In the gearbox of a toy robot, two identical double gears pass the drive along, each slowing it 4:1 on a fixed 2 mm steel pin; 200,000 are needed a year. Measured up from its lower seat, each is driven below 3.3 mm by a 9-tooth pinion at 11.25 mm centres, and drives a wheel of 36 teeth at 11.25 mm or 40 teeth at 12.25 mm, which lies between 3.3 and 5.8 mm, under an upper stop at 6.6 mm. All teeth are module 0.5 at 20°, pinions shifted by +0.38 and wheels by -0.38; the faster gear runs at 1,900 rpm, and the slower one carries up to 35 mN m when the motor stalls.

A 9-tooth driver and a 4:1 step fix the wheel at 36 teeth. The second centre distance then fixes the upper pinion at 9. Wheel and pinion are moulded as one piece, so there is no joint to slip.

At a stall the pinion's teeth carry 35/2.25 = 15.6 N. Over the 2.5 mm of shared width, with a tooth factor of 0.3, that is 15.6/(2.5 × 0.5 × 0.3) = 42 MPa. Acetal stands this for a short stall and runs well on steel.

The wheel is 2.5 mm thick and the pinion 3.5 mm long, so it covers its mate despite 0.3 mm of end float. The bore is 2.15 mm. A boss 3.5 mm across and 0.3 mm high carries the gear on its seat and keeps the rubbing radius small. The moulding gate sits in a dimple 0.5 mm deep in the web, so its stub can't scrape the faster gear's wheel, which turns as little as 0.2 mm below the slower gear's.

CAD program (CadQuery, mm):

```python
"""Cluster gear. The wheel's underside lies at z = 0, which is 0.3 above the lower seat."""

import math
import cadquery as cq

RUN_BORE = 2.2
MODULE = 0.5
PINION_TEETH = 9
WHEEL_TEETH = 36
SHIFT, ADDENDUM, BACKLASH, PRESSURE_ANGLE = 0.38, 0.9, 0.1, 20
FACE = 2.5
GEAR_STEP = 3.0
END_FLOAT = 0.3
THRUST_BOSS_D = 3.5
GATE_AT, GATE_DIMPLE = (0, 4.2), (2.2, 0.5)


def lean(height, draft):
    return abs(height) * math.tan(math.radians(draft))


def polar(r, angle):
    return r * math.cos(math.radians(angle)), r * math.sin(math.radians(angle))


def bore(z0, z1, d, lead=0.3):
    """A through bore with a lead-in at each end."""
    r = d / 2
    points = [(0, z0), (r + lead, z0), (r, z0 + lead), (r, z1 - lead), (r + lead, z1), (0, z1)]
    return cq.Workplane("XZ").polyline(points).close().revolve(360, (0, 0, 0), (0, 1, 0))


def toothed(teeth, root, flank, z):
    """A gear's outline from one flank's (radius, half angle) points; a tooth points along +x."""
    pitch, (start, foot), (tip, land) = 360 / teeth, flank[0], flank[-1]
    outline = cq.Workplane("XY", origin=(0, 0, z)).moveTo(*polar(root, -foot))
    for k in range(teeth):
        at = k * pitch
        if start > root:
            outline = outline.lineTo(*polar(start, at - foot))
        outline = (
            outline.spline([polar(r, at - a) for r, a in flank[1:]], includeCurrent=True)
            .lineTo(*polar(tip, at + land))
            .spline([polar(r, at + a) for r, a in flank[-2::-1]], includeCurrent=True)
        )
        if start > root:
            outline = outline.lineTo(*polar(root, at + foot))
        if k < teeth - 1:
            outline = outline.lineTo(*polar(root, at + pitch - foot))
    return outline.close()


def spur(teeth, shift, z=0):
    alpha, r = math.radians(PRESSURE_ANGLE), MODULE * teeth / 2
    base, root, tip = r * math.cos(alpha), r + MODULE * (shift - 1.25), r + MODULE * (shift + ADDENDUM)
    involute = lambda at: math.tan(a := math.acos(min(base / at, 1))) - a
    half = (MODULE * (math.pi / 2 + 2 * shift * math.tan(alpha)) - BACKLASH / 2) / (2 * r) + involute(r)
    start = max(base, root)
    radii = [start + (tip - start) * (k / 4) ** 1.5 for k in range(5)]
    return toothed(teeth, root, [(at, math.degrees(half - involute(at))) for at in radii], z)


wheel = spur(WHEEL_TEETH, -SHIFT).extrude(FACE)
pinion = spur(PINION_TEETH, SHIFT, FACE).extrude(2 * GEAR_STEP - FACE)
thrust_boss = cq.Workplane("XY").circle(THRUST_BOSS_D / 2).extrude(-END_FLOAT)
# Dimple in the web that takes the gate's stub
dimple = (
    cq.Workplane("XY")
    .center(*GATE_AT)
    .circle(GATE_DIMPLE[0] / 2 + lean(GATE_DIMPLE[1], 20))
    .extrude(GATE_DIMPLE[1], taper=20)
)

result = (
    wheel.union(pinion)
    .union(thrust_boss)
    .cut(bore(-END_FLOAT, 2 * GEAR_STEP, RUN_BORE - 0.05, 0.2))
    .cut(dimple)
)
```
